To keep a heavy graphics card in its slot during transport, a small fork presses on the card's top edge. The fork slides on the part you are to design, which stands on a steel crossbar. Datum: the bar's top face, above the card; y to the rear.

The bar has a window from y = -20 to 5, 16 wide, and an M3 thread at y = 10. Holders may stand side by side every 20.32. The case's cover is 15 above the bar. The fork is a strip 10.6 wide and 3 thick, slotted for 28 of travel, and is clamped from the front by an M3 screw at z = -36. Nothing may reach below z = -45, where tall cards begin.

The card pushes the fork up with 74 N. The air may reach 50 °C. Each case has four: 16,000 a year.

The push acts about 11.5 mm in front of the fixing screw, so the plate on the bar works in bending, with 74 x 11.5 = 850 Nmm at the screw. A flat 3 mm plate would see about 35 MPa there, too near what ABS bears. A rim 2 wide, up to 8.5 high, brings it down to about 14 MPa. The plate is 19.5 x 46 and leaves 0.8 between neighbours.

The leg goes down through the window to z = -42. Its web is 4 thick, and two ribs, 2 wide and 3 deep, guide the fork in a channel 10.8 wide. The leg has half a degree of draft, so that it leaves the mould.

Plastic threads would wear under a screw that is often undone, so a 4 mm hole through the web at z = -36 takes a brass M3 insert, set hot.

Injection moulding suits 16,000 a year and forms plate, rim and leg in one.

CAD program (CadQuery, mm):

```python
"""Card holder. Origin: on the crossbar, over the card. A rim stiffens the plate; the leg's ribs guide the fork, and its web holds the insert."""

import math

import cadquery as cq

HOLE = 3.4  # clears the M3 fixing screw
HOLDER_SCREW = 10
HOLDER = (19.5, 46, 3)
LEG, LEG_WEB, LEG_DRAFT, FORK_SCREW = 42, 4, 0.5, 36  # a holder's leg; its clamp screw under the crossbar


def mirrored(points):
    """An outline from its right half."""
    return points + [(-x, y) for x, y in reversed(points)]


def leg_outline(inset):
    """The leg's section, drawn in by its draft."""
    return mirrored(
        [
            (5.4 + inset, inset),
            (5.4 + inset, -3 + inset),
            (7.4 - inset, -3 + inset),
            (7.4 - inset, LEG_WEB - inset),
        ]
    )


plate = cq.Sketch().rect(*HOLDER[:2]).vertices().fillet(3).reset()
recess = cq.Sketch().rect(HOLDER[0] - 4, HOLDER[1] - 4).vertices().fillet(1).reset()

pocket = (
    cq.Workplane("XY", origin=(0, 0, 8.5))
    .placeSketch(recess)
    .extrude(HOLDER[2] - 8.5, taper=1)
)
screw_hole = cq.Workplane("XY").center(0, HOLDER_SCREW).circle(HOLE / 2).extrude(8.5)
leg = (
    cq.Workplane("XY")
    .polyline(leg_outline(0))
    .close()
    .workplane(offset=-LEG)
    .polyline(leg_outline(LEG * math.tan(math.radians(LEG_DRAFT))))
    .close()
    .loft(ruled=True)
)
clamp_hole = (
    cq.Workplane("XZ", origin=(0, 0, -FORK_SCREW))
    .circle(2)
    .extrude(LEG_WEB, both=True)
)

holder = (
    cq.Workplane("XY")
    .placeSketch(plate)
    .extrude(8.5, taper=1)
    .cut(pocket)
    .cut(screw_hole)
    .union(leg)
    .cut(clamp_hole)
)

result = holder
```
